- Purpose: when a racing quadcopter of about 550 g lands upside down, this keeps it from lying flat. It also protects the receiver's antenna.
- Datum: top face of the metal deck, x forward from the centre of the rotors, y left, mm.
- Fixing points: M3 at (49.5, ±15.5) and (31.5, 0).
- Antenna: a straight whip, 1.3 mm thick and 31 mm long, rising from a hole in the deck at (42, 0). It must not be shielded by metal.
- Other high points: the propeller studs, 4.5 mm above the deck at (±62, ±78.5), and an antenna holder at the tail, 11.5 mm above it at x = -50.
- The carrying case leaves 44 mm above the deck.
- 300 a year; knocks on grass and hall floors.

The whip sets the height: it has to be covered to its tip, so the fin rises 31 mm above the deck. That is 26.5 mm above the propeller studs and well inside the case.

Nylon lets the radio signal through and survives knocks. At 300 a year a mould isn't worth buying, so it is printed in PA12 powder, which also forms the long slanted bore. Powder cakes in a bore this narrow and 32 mm long, and the print's scatter can take up the 0.2 mm of play round the whip, so a 1.5 mm drill is run through by hand from both ends before the whip goes in.

The 1.5 mm bore leans back 15.5 degrees and is open at both ends. The blade follows it, tapering from 12 x 8 mm at the foot to 3.6 x 3.3 mm at the tip. With the craft's 5.4 N pushing sideways at the tip, bending peaks at about 5 MPa.

A 1.5 mm base spreads to the three screws, so a knock goes into two posts and the deck.

The model, in CadQuery:

```python
"""Fin. Keeps the craft from lying flat on its back, and guards the receiver's antenna."""

import cadquery as cq

M3_CLEAR = 3.2
FRONT_POST = (49.5, 15.5)
FIN_SCREW = (31.5, 0)
DECK_FRONT = 47.5
FIN_BASE_T = 1.5
FIN = [(0, 35, 47, 8), (3, 35.5, 46.5, 5.5), (10, 35.5, 44.5, 4.5), (19, 34.5, 40, 4), (29.5, 31.6, 35.2, 3.3)]
WHIP_X = 42
WHIP_LEAN = 15.5
WHIP_L = 31
WHIP_BORE = 1.5


def both(points):
    """The left half and its mirror image, in order round the outline."""
    return [*points, *[(x, -y) for x, y in reversed(points)]]


fx, fy = FRONT_POST
half = [(DECK_FRONT, fy - 6), (fx + 5.5, fy - 1.2), (fx + 0.3, fy + 5.6), (FIN_SCREW[0] - 3.5, 1.8)]
base = (
    cq.Workplane("XY")
    .polyline(both(half))
    .close()
    .extrude(FIN_BASE_T)
    .edges("|Z")
    .fillet(3)
    .faces(">Z")
    .workplane(origin=(0, 0, 0))
    .pushPoints([*both([FRONT_POST]), FIN_SCREW])
    .hole(M3_CLEAR)
)

sections = [
    cq.Sketch()
    .rect(front - rear, thick)
    .vertices()
    .fillet(0.4 * thick)
    .moved(cq.Location(cq.Vector((rear + front) / 2, 0, FIN_BASE_T + z)))
    for z, rear, front, thick in FIN
]
blade = cq.Workplane("XY").placeSketch(*sections).loft(ruled=True)

whip = (
    cq.Workplane("XY")
    .cylinder(3 * WHIP_L, WHIP_BORE / 2)
    .rotate((0, 0, 0), (0, 1, 0), -WHIP_LEAN)
    .translate((WHIP_X, 0, 0))
)

result = base.union(blade).cut(whip)
```
